The body is the foot of a hydraulic chair column: it bolts to the base, pivots the pedal and joins pump to ram. Sizes in mm, from the column's axis; x points toward the pedal, z 0 lies 61 below the base's face.

- Base: opening 95, clear to z −9; four M6 screws at 45° on a 115 circle
- Ram 26, x −13, bottoms at z 17; sleeve 32, foot z 135
- Barrel: 26 press fit, x 21, z 136–149
- Valve seats 10 × 6: tops z 131 under the barrel, z 145 at (12, 24); balls and springs need 10 below
- Tank 80/76 from z 140, O-ring 72 × 2.5; M8 tie bolts, y ±30, reach z 135.6
- Pedal shaft 20 along y, x 22, z 91; arm 18 wide, 31 long, hub 31 × 18, swings 29° up, 23° down; dowel 8 enters from below

Oil 3.7 MPa; seat moment 196 Nm; 10,000 yearly.

Cup, flange, pedal bearing and valve block form one ductile-iron sand casting, since the loads and the oil passages all meet here and joints could leak. The 90 mm cup enters the base with 2.5 mm to spare all round. A cored crescent lightens it by about 1.4 kg.

Both ends are turned and the arm's slot is milled, then the rest is bored and drilled. The ram's 30 mm pocket leaves 2 mm round it for oil. Two straight 5 mm drillings, plugged at their mouths, join the delivery valve to this pocket and the suction valve to the pump chamber.

The arm works in a slot 41 mm high. The slot's roof stops it going up, and the flange stops it going down. An 11 mm hole underneath admits the dowel.

With ram and barrel side by side, only 2 mm of iron is left between the barrel's seat and the tank's seal groove. The press fit may yield it, so that spot needs a test.

The part in CadQuery (millimetres):

```python
"""Body."""

from math import radians, tan
import cadquery as cq

RAM_X, SHAFT_X, SHAFT_Z = -13, 22, 91
PUMP_X = 21
SUCTION_AT = (12, 24)
TIES = [(0, -30), (0, 30)]
CUP_D, CUP_EDGE, FLANGE_Z, BOLT_CIRCLE = 90, 4, 61, 115  # four M6 ends on the chair base's 115 mm diagonal
FLANGE_D, FLANGE_W, FLANGE_TOP, HOLLOW_D, HOLLOW_BOSS_D = 128, 108, 70, 80, 40
DECK, POCKET_D, POCKET_FLOOR, CHAMBER_FLOOR = 149, 30, 17, 131
SLOT_W, SLOT_H, SLOT_BACK, PUNCH_D, LEAD_D = 18.8, 41, 5.5, 11, 33.6  # room for the pump arm and its dowel; lead-in for the sleeve's seal
PASSAGE_D, PLUG_DEPTH, DELIVERY_Z, SUCTION_Z, TIE_DEPTH = 5, 13, 119, 132, 16
TANK_D = 80
SPIGOT_D = 75.8
SPIGOT_L = 9
DRAFT = 1
TANK_GROOVE = (72, 3.15)
SLEEVE_END_D = 32
SLEEVE_FOOT = 14
BARREL_FOOT_D = 26
SEAT_D = 10
SEAT_L = 6
BALL_ROOM = 8
NEST_D = 5.5
NEST_L = 1.5
VALVE_DEPTH = 10
STRAINER_SINK = 4
SHAFT_D = 20
TANK_Z = DECK - SPIGOT_L
SLEEVE_LEAD = (LEAD_D - SLEEVE_END_D) / 2 / tan(radians(30))
SLEEVE_Z = DECK - SLEEVE_FOOT
VALVES = [(PUMP_X, 0, CHAMBER_FLOOR - SEAT_L), (*SUCTION_AT, DECK - STRAINER_SINK - SEAT_L)]  # seat faces: delivery, suction
PASSAGES = [(cq.Plane((1 - TANK_D / 2, 0, DELIVERY_Z), (0, 1, 0), (-1, 0, 0)), TANK_D / 2 - 1 + PUMP_X),
            (cq.Plane((SUCTION_AT[0], 4 - TANK_D / 2, SUCTION_Z), (1, 0, 0), (0, -1, 0)), TANK_D / 2 - 4 + SUCTION_AT[1])]  # plug face, length


def rod(d, start, end, at=(0, 0), plane="XY"):
    """A cylinder from start to end along the plane's normal."""
    return cq.Workplane(plane).workplane(offset=start).moveTo(*at).circle(d / 2).extrude(end - start)


def groove(size, z, face_d):
    """A groove of size (floor diameter, width), centred on z, in a round face of face_d."""
    return (
        cq.Workplane("XY", origin=(0, 0, z - size[1] / 2))
        .circle(face_d / 2)
        .circle(size[0] / 2)
        .extrude(size[1])
    )


def cup_hollow():
    """The crescent that lightens the cup from below"""
    crescent = (
        cq.Sketch()
        .circle(HOLLOW_D / 2)
        .push([(RAM_X, 0)])
        .circle(HOLLOW_BOSS_D / 2, mode="s")
        .reset()
        .push([(-HOLLOW_D / 2, 0)])
        .rect(HOLLOW_BOSS_D, HOLLOW_BOSS_D - 4, mode="s")
        .reset()
        .clean()
        .vertices(cq.selectors.BoxSelector((-HOLLOW_D, -HOLLOW_D, -1), (RAM_X, HOLLOW_D, 1)))
        .fillet(4.5)
        .reset()
    )
    return (
        cq.Workplane("XY")
        .placeSketch(crescent)
        .extrude(FLANGE_Z + 2, taper=DRAFT)
        .faces(">Z")
        .edges()
        .fillet(3)
    )


def flange():
    square = cq.Workplane("XY", origin=(0, 0, FLANGE_Z)).rect(FLANGE_W, FLANGE_W).extrude(FLANGE_TOP - FLANGE_Z)
    return rod(FLANGE_D, FLANGE_Z, FLANGE_TOP).intersect(square)


body = (
    rod(CUP_D, 0, FLANGE_Z).faces("<Z").edges().fillet(CUP_EDGE)
    .union(flange())
    .union(rod(TANK_D, FLANGE_TOP, TANK_Z))
    .union(rod(SPIGOT_D, TANK_Z, DECK).faces(">Z").edges().chamfer(1))
    .cut(groove(TANK_GROOVE, DECK - SPIGOT_L / 2, SPIGOT_D))
    .cut(cup_hollow())
)
body = body.cut(
    cq.Workplane("XY", origin=(0, 0, FLANGE_Z))
    .polarArray(BOLT_CIRCLE / 2, 45, 360, 4)
    .circle(6 / 2)
    .extrude(FLANGE_TOP - FLANGE_Z)
)
for at in TIES:
    body = body.cut(rod(8, DECK - TIE_DEPTH, DECK, at))
    body = body.cut(rod(6.8, DECK - TIE_DEPTH - 3, DECK, at))

# ram pocket, pump chamber and valve pockets
body = (
    body.cut(rod(POCKET_D, POCKET_FLOOR, DECK, (RAM_X, 0)))
    .cut(rod(SLEEVE_END_D, SLEEVE_Z - 0.5, DECK, (RAM_X, 0)))
    .cut(cq.Solid.makeCone(SLEEVE_END_D / 2, LEAD_D / 2, SLEEVE_LEAD, cq.Vector(RAM_X, 0, DECK - SLEEVE_LEAD)))
    .cut(rod(BARREL_FOOT_D, CHAMBER_FLOOR, DECK, (PUMP_X, 0)))
)
for x, y, z in VALVES:
    body = body.cut(rod(SEAT_D, z, DECK, (x, y)))
    body = body.cut(rod(BALL_ROOM, z - VALVE_DEPTH + NEST_L, z, (x, y)))
    body = body.cut(rod(NEST_D, z - VALVE_DEPTH, z, (x, y)))

# plugged passages: delivery valve to ram pocket, suction valve to pump chamber
for mouth, length in PASSAGES:
    body = body.cut(rod(PASSAGE_D, -length, 0, plane=mouth))
    body = body.cut(rod(7, -PLUG_DEPTH - 2, 0, plane=mouth))
    body = body.cut(rod(8, -PLUG_DEPTH, 0, plane=mouth))
    body = body.cut(rod(9, 0, 5, plane=mouth))

# shaft bearing, the arm's slot, and the way in and out for its dowel
slot = (
    cq.Workplane("YZ", origin=(SLOT_BACK, 0, SHAFT_Z))
    .rect(SLOT_W, SLOT_H)
    .extrude(TANK_D)
    .edges("|X")
    .fillet(5)
)
body = (
    body.cut(rod(SHAFT_D, -TANK_D, TANK_D, (SHAFT_X, SHAFT_Z), "XZ"))
    .cut(slot)
    .cut(rod(PUNCH_D, FLANGE_Z - 5, SHAFT_Z, (SHAFT_X, 0)))
)

result = body
```
